- Six square steel tubes tie the upright plates of a film slitter together. This part closes each end of a tube and joins it to a plate. 360 a year.
- Tube: 80 × 80, wall 5 or 8, sawn to whatever length suits the part.
- Upright plate: flat, with a round recess 44 across and 5 deep on the tube's axis. Round it, on a square of 44, are four clearance holes whose M12 screws reach 18 beyond the plate's face.
- Some tubes serve as ducts: hoses and cables enter through a hole of 36 in the middle of the recess.
- The rollers between the plates must be parallel, or thin film creases. The tubes therefore set the plates' distance and squareness.
- Worst load: an actuator pushes one tube lengthwise with 4500 N, 110 off its axis.

Each end is a block of S235, 80 square, laser cut from 25 plate and welded to its tube. Welding pulls it out of square, so the face, spigot and threads are cut afterwards on the finished beam. That leaves the block 20 thick, with the 4 of the spigot standing on it.

The spigot, 43.95 across and 4 high, locates the tube in the 44 recess. The recess is 5 deep, so the flat face seats first. The screws then only clamp.

The four M12 threads go right through and take 18 mm of screw, 1.5 diameters. They open inside the tube, 4 mm clear of even the 8 mm wall. A 36 bore lets the hoses through and leaves a ring of 4 in the spigot.

The actuator's offset gives 4500 × 0.11 = 495 N m. If one end took all of it, a screw would carry 495 / 0.044 / 2 + 4500 / 4 = 6.8 kN, or 80 N/mm² in M12.

CAD program (FreeCAD, mm):

```python
"""Small beam end."""

import FreeCAD as App
import Part
from FreeCAD import Vector

RUN = 0.05
HOSE_HOLE = 36
BEAM_END_T = 20
BEAM_SCREWS = {80: 44, 100: 60}  # square of four M12 in a beam's end
BEAM_SPIGOT, SPIGOT_H = {80: 44, 100: 60}, 4


def corners(w):
    return [(u * w / 2, v * w / 2) for u in (-1, 1) for v in (-1, 1)]


size = 80

end = Part.makeBox(size, size, BEAM_END_T, Vector(-size / 2, -size / 2, 0))
end = end.makeFillet(7.5, [e for e in end.Edges if e.BoundBox.ZLength > BEAM_END_T / 2])
spigot = Part.makeCylinder((BEAM_SPIGOT[size] - RUN) / 2, SPIGOT_H, Vector(0, 0, BEAM_END_T))
end = end.fuse(spigot).removeSplitter()

holes = [Part.makeCylinder(12 / 2, BEAM_END_T, Vector(x, y, 0)) for x, y in corners(BEAM_SCREWS[size])]
holes.append(Part.makeCylinder(HOSE_HOLE / 2, BEAM_END_T + SPIGOT_H))  # the tubes serve as ducts
end = end.cut(holes).removeSplitter()

result = end
Part.show(result)
```
